The body of a pneumatic parallel gripper guides two pistons and two jaws; 50 are needed a year, for use among coolant and chips. From the middle of its lower face, the 50 mm pistons (160 long, 40 stroke) run along Y at x = ±36.5, z = 66. Below each slides a hardened jaw with a 52 × 7.9 tee resting at z = 13 on a 27.9 neck, tied to its piston by a 16 mm pin. A pinion of 39 mm tip diameter turns between the pistons at z = 58 to 74, on a 10 mm pin. Covers with seven M4 screws and two dowels close both ends and link the cylinders to air passages at x = 0, z = 22 and 38. Each cover also holds back one piston's closing spring, which is still squeezed by 25 mm when the jaw is fully shut; two of the seven screws are 35 mm long, to let the cover off safely. Track covers, 56 mm wide and 3 thick, lie flush in the lower face on four M3 screws each, and a 66 mm cap, 4 thick, with a 41.96 mm spigot 9 mm long, closes the pinion's room from above on two M4. A carriage lies on top at z = 100, with M8 screws at (±62, ±16) and two 12 mm sleeves. A valve on the +X side feeds ports at (y, z) = (38, 35) and (50, 27). Two switch holders sit on the same side at z = 30, on two M4 screws each; the -X side takes a G1/8 test plug at (49, 35) and, on every second body, a sensor block on two M4 at (69, 84) and (79, 84). Air is at 6 bar; a finger loads one jaw with 1.9 kN, 191 mm below the lower face.

The body must be a cylinder block and a slideway at once. I mill it from solid 7075-T6, 140 × 200 × 100 mm. That leaves 8.5 mm beside each bore, 9 mm above, and 20 mm between bore and T-slot.

Hardened jaws would wear bare aluminium, so it gets 50 µm of hard anodising. Half of that grows outward, so bores are cut to 50.05 mm and end at 50.00; the T-slots get the same allowance. The pinion's room and the holes for pinion pin, dowels and sleeves have none: coated, they would end 0.05 mm too small, and a 12 mm sleeve would not enter its 11.95 mm seat, nor the cap's 41.96 mm spigot a room of 41.95 mm. So these holes, the top 9 mm of the room and all threads are plugged before anodising, as the program notes at its table of holes. That takes 45 plugs a body, as each sleeve's seat shares one with the M8 thread below it.

Each pin slot is 60 mm long: 40 of stroke, 16 of pin and 2 spare at each end. The pinion's room, 42 mm wide, is bored from the top and opens into both cylinders, so the racks need no further slots. Two 9 mm air galleries run through the web between the tracks, drilled from both ends because they are 200 mm long. The track covers' M3 holes are blind, which leaves the jaw's ledges unbroken.

The part in CadQuery (millimetres):

```python
"""Housing."""

import math
import cadquery as cq

UP, DOWN, FRONT, BACK, LEFT, RIGHT = (0, 0, 1), (0, 0, -1), (0, -1, 0), (0, 1, 0), (-1, 0, 0), (1, 0, 0)
BOTH = (-1, 1)
M = {3: 0.5, 4: 0.7, 5: 0.8, 6: 1, 8: 1.25, 10: 1.5, 12: 1.75}
DRILL_POINT = 118
REAM_STOCK, PRESS = 0.15, 0.02  # a hole that keeps its dowel is reamed under size
M4_SINK = 4.5
LEAD = 0.5  # lead-in of seats and reamed holes
G18_D, G18_PITCH = 9.73, 0.907  # G1/8 air port
GRIPPER_SCREW_X, GRIPPER_SCREW_Y = 62, 16
SMALL_SLEEVE_D = 12
SLEEVE_SEAT = 3
BODY_W, BODY_L, BODY_H, COVER_T = 140, 200, 100, 10
TRACK_X, TRACK_COVER_W, TRACK_COVER_T, TRACK_COVER_PLAY = 36.5, 56, 3, 0.6
TRACK_SCREW_X = 23
TRACK_SCREW_Y = 92
HARD_COAT = 0.05  # hard anodising; half of it grows out of each face
NECK_W = 28
TEE_W = 53
TEE_Z = 13
TEE_H = 8
BORE_D, BORE_Z, BORE_LEAD = 50, 66, 1
DRIVER_SLOT_W, DRIVER_SLOT_L, DRIVER_SLOT_Z = 18, 60, 44
GALLERY_D, SHUT_GALLERY_Z, OPEN_GALLERY_Z = 9, 38, 22
PORT_D, SHUT_PORT, OPEN_PORT = 6, (38, 35), (50, 27)  # y, z in the housing's side
TEST_PORT, TEST_PLUG_L, SPARE_THREADS = (49, 35), 8, [(22, 32), (-63, 32)]  # y, z in the housing's -X side; the port takes a gauge for the gripping air
COVER_SCREWS = [(-65, 7.5), (0, 7.5), (65, 7.5), (-65, 91.5), (0, 91.5)]
JACK_SCREWS, JACK_L = [(0, 49.5), (65, 91.5)], 35  # on both sides of the spring, threaded to the head: they still hold 4.5 mm when it is slack
COVER_DOWELS, COVER_DOWEL_SEAT = [(s * 62, 32) for s in BOTH], 7
GEAR_W = 16
PINION_ROOM_D = 42
PIN_D = 10
PIN_SEAT = 8
SHIM_T = 1
CAP_D = 66
CAP_T = 4
CAP_SCREW_Y = 27
SWITCH_YS = (-52, 0)
SWITCH_HOLDER_Z = 30
SWITCH_SCREW_YS = (-16, -25)
HOLD_SCREWS = [(39, 26), (52, 44)]
SENSOR_BLOCK_AT = (81, 76)
SENSOR_FOOT_YS, SENSOR_FOOT_Z = (-12, -2), 8
HONED_D = BORE_D + HARD_COAT
PINION_Z = BORE_Z - GEAR_W / 2
CAP_SEAT_D = CAP_D + 1


def drilled(d, depth, out, points, through=True, lead=0):
    return [hole_shape("drill", d, depth, p, out, through, lead) for p in points]


def tapped(d, depth, out, points, through=False, pitch=0):
    return [hole_shape("tap", d, depth, p, out, through, pitch=pitch or M[d]) for p in points]


def reamed(d, depth, out, points, through=False):
    return [hole_shape("ream", d, depth, p, out, through, LEAD) for p in points]


def bored(d, depth, out, points, through=False, lead=LEAD):
    return [hole_shape("bore", d, depth, p, out, through, lead) for p in points]


def lead_ins(d, out, points, lead=LEAD):
    return [hole_shape("lead", d, lead, p, out, True, lead) for p in points]


def pilot_hole(how, d, depth, through, pitch):
    """Diameter and depth of what the drill leaves before a tap or reamer follows."""
    if how == "tap":
        return round((d - pitch) * 20) / 20, depth + 3 * pitch * (not through)
    if how == "ream":
        return round((d - REAM_STOCK) * 20) / 20, depth + 1 * (not through)
    return d, depth


def hole_shape(how, d, depth, at, out, through, lead=0, pitch=0):
    r, (core, deep) = d / 2, pilot_hole(how, d, depth, through, pitch)
    outline = [(0, 0), (r + lead, 0), (r, -lead), (r, -depth)]
    if through or how == "bore":
        outline += [(0, -depth)]
    else:
        outline += [(core / 2, -depth), (core / 2, -deep), (0, -deep - core / 2 / math.tan(math.radians(DRILL_POINT / 2)))]
    shape = cq.Workplane("XZ").polyline(list(dict.fromkeys(outline))).close().revolve(360, (0, 0), (0, 1))
    return shape.val().moved(cq.Location(cq.Plane(at, normal=out)))


def make_holes(body, table):
    return cq.Workplane(obj=body.val().cut(*table)).clean()


GRIPPER_SCREWS = [(s * GRIPPER_SCREW_X, t * GRIPPER_SCREW_Y) for s in BOTH for t in BOTH]
GRIPPER_SLEEVES = [(s * GRIPPER_SCREW_X, s * GRIPPER_SCREW_Y) for s in BOTH]
TRACK_SCREWS = [(s * TRACK_SCREW_X, t * TRACK_SCREW_Y) for s in BOTH for t in BOTH]
# Plugged before anodising, as they are cut to their final size: all tapped and reamed holes, the sleeves' seats, and the top 9 mm of the pinion's room
HOUSING_HOLES = [
    *bored(HONED_D, BODY_L, FRONT, [(s * TRACK_X, -BODY_L / 2, BORE_Z) for s in BOTH], through=True, lead=BORE_LEAD),
    *lead_ins(HONED_D, BACK, [(s * TRACK_X, BODY_L / 2, BORE_Z) for s in BOTH], BORE_LEAD),
    *[h for t, out in zip(BOTH, (FRONT, BACK)) for h in drilled(GALLERY_D, BODY_L / 2 + 1, out, [(0, t * BODY_L / 2, z) for z in (SHUT_GALLERY_Z, OPEN_GALLERY_Z)], through=False)],
    *[h for t, out in zip(BOTH, (FRONT, BACK)) for h in tapped(4, 12, out, [(-t * x, t * BODY_L / 2, z) for x, z in COVER_SCREWS])],
    *[h for t, out in zip(BOTH, (FRONT, BACK)) for h in tapped(4, JACK_L - COVER_T + M4_SINK + 1.5, out, [(-t * x, t * BODY_L / 2, z) for x, z in JACK_SCREWS])],
    *[h for t, out in zip(BOTH, (FRONT, BACK)) for h in reamed(4 - PRESS, COVER_DOWEL_SEAT, out, [(x, t * BODY_L / 2, z) for x, z in COVER_DOWELS])],
    *tapped(8, 15, UP, [(x, y, BODY_H) for x, y in GRIPPER_SCREWS]),
    *bored(SMALL_SLEEVE_D, SLEEVE_SEAT, UP, [(x, y, BODY_H) for x, y in GRIPPER_SLEEVES]),
    *bored(PINION_ROOM_D, BODY_H - CAP_T - PINION_Z + SHIM_T, UP, [(0, 0, BODY_H - CAP_T)]),
    *reamed(PIN_D - PRESS, PIN_SEAT, UP, [(0, 0, PINION_Z - SHIM_T)]),
    *tapped(4, 10, UP, [(0, s * CAP_SCREW_Y, BODY_H - CAP_T) for s in BOTH]),
    *tapped(3, 6, DOWN, [(s * TRACK_X + x, y, TRACK_COVER_T) for s in BOTH for x, y in TRACK_SCREWS]),  # blind, so that the ledges stay whole
    *drilled(PORT_D, BODY_W / 2, RIGHT, [(BODY_W / 2, y, z) for y, z in (SHUT_PORT, OPEN_PORT)], through=False),
    *drilled(PORT_D, BODY_W / 2, LEFT, [(-BODY_W / 2, *TEST_PORT)], through=False),
    *tapped(G18_D, TEST_PLUG_L + 3, LEFT, [(-BODY_W / 2, *TEST_PORT)], pitch=G18_PITCH),
    *tapped(4, 8, LEFT, [(-BODY_W / 2, y, z) for y, z in SPARE_THREADS]),
    *tapped(4, 10, RIGHT, [(BODY_W / 2, y, z) for y, z in HOLD_SCREWS]),
    *tapped(4, 10, RIGHT, [(BODY_W / 2, y + dy, SWITCH_HOLDER_Z) for y in SWITCH_YS for dy in SWITCH_SCREW_YS]),
    *tapped(4, 10, LEFT, [(-BODY_W / 2, SENSOR_BLOCK_AT[0] + y, SENSOR_BLOCK_AT[1] + SENSOR_FOOT_Z) for y in SENSOR_FOOT_YS]),
]


def make_housing():
    """Cylinders and T-slots are cut over size, and the hard coat brings them to it."""
    tracks = [(s * TRACK_X, 0) for s in BOTH]
    housing = cq.Workplane("XY").box(BODY_W, BODY_L, BODY_H, centered=(True, True, False))
    for width, z, height in [
        (TRACK_COVER_W + TRACK_COVER_PLAY, 0, TRACK_COVER_T),
        (NECK_W, 0, TEE_Z),
        (TEE_W, TEE_Z, TEE_H),
    ]:
        housing = housing.cut(
            cq.Workplane("XY", origin=(0, 0, z)).pushPoints(tracks).box(width, BODY_L, height, centered=(True, True, False))
        )
    housing = housing.cut(
        cq.Workplane("XY").pushPoints(tracks).slot2D(DRIVER_SLOT_L, DRIVER_SLOT_W, 90).extrude(DRIVER_SLOT_Z)
    )
    housing = housing.cut(cq.Workplane("XY", origin=(0, 0, BODY_H)).circle(CAP_SEAT_D / 2).extrude(-CAP_T))
    return make_holes(housing, HOUSING_HOLES)


result = make_housing()
```
